Each drone arm ends in an aluminium tube of 40 mm outside diameter with a 1.2 mm wall, too thin to hold a screw thread or to be squeezed hard. A ring inside each end must cure both. At the inner end two M3 screws enter from top and bottom, 8 mm from the tube's end, and their tips stop 13.75 mm from its axis; at the outer end one M3 screw enters from below at the same distance, and a split clamp grips the tube's last 54 mm from outside, with one pair of M4 screws 11 mm from the end and another at 45 mm. A cable plug that needs a 24 mm passage is drawn through afterwards. With six arms an aircraft, 12,000 rings a year are required, and one form should serve both ends.

An M3 thread in the bare tube would have 1.2 mm of metal, little more than two turns. The ring gives it 3.65 mm, or seven turns, and backs the tube's last 16 mm under the clamp. The clamp's other 38 mm closes on bare tube, where the ring does not cure the squeeze. At 2.5 kN a screw, the far pair puts 2,500 / (1.2 x 27) = 77 MPa into the wall along its half of the clamp, under a third of the 240 MPa at which 6061-T6 yields. But so thin a wall goes oval before it yields. The pair presses on it with 5,000 / (40 x 27) = 4.6 MPa, and a bare tube that nothing holds round collapses at 2 x 69,000 / 0.89 x (1.2 / 38.8)^3 = 4.6 MPa, so all would hang on how closely the clamp's bore fits. The far pair must therefore be tightened to only 0.8 kN a screw, about 0.6 N m, which presses with 1.5 MPa. That is enough there: the rotor's lift pulls on the near pair, and pushes the far end of the clamp's upper half down on the tube.

It is turned from 6061, the same kind of metal as the tube, so the two expand together. The outside is 37.3 mm in a 37.6 mm bore, which leaves 0.15 mm a side for adhesive. A 0.6 mm chamfer on one end leads it in without scraping the glue off.

The two inner screws stand 1.25 mm into the 30 mm bore, which leaves 27.5 mm between their tips, so the plug passes with 3.5 mm to spare. A length of 16 mm puts the threads in the middle of the ring when its end is flush with the tube's. Both holes are tapped in every ring; the outer end simply leaves one empty, so there is a single part.

CAD program (CadQuery, mm):

```python
"""Tube liner. Takes the screws' threads and the clamp's squeeze.
The tube runs along X. The origin is the ring's middle, 8 mm inside the tube's end; the chamfered end, at -x, goes in first."""

import cadquery as cq

TUBE_D = 40
TUBE_WALL = 1.2
LINER_D, LINER_BORE, LINER_L = TUBE_D - 2 * TUBE_WALL - 0.3, 30, 16  # bonded into each end of the tube
SCREW_D = 3  # tapped holes, plain at their major diameter

r, half = LINER_D / 2, LINER_L / 2

screw_holes = cq.Workplane("XY").circle(SCREW_D / 2).extrude(TUBE_D / 2, both=True)

result = (
    cq.Workplane("YZ", origin=(-half, 0, 0))
    .circle(r)
    .extrude(LINER_L)
    .edges("<X")
    .chamfer(0.6)
    .faces(">X")
    .workplane(origin=(0, 0, 0))
    .hole(LINER_BORE)
    .cut(screw_holes)
)
```
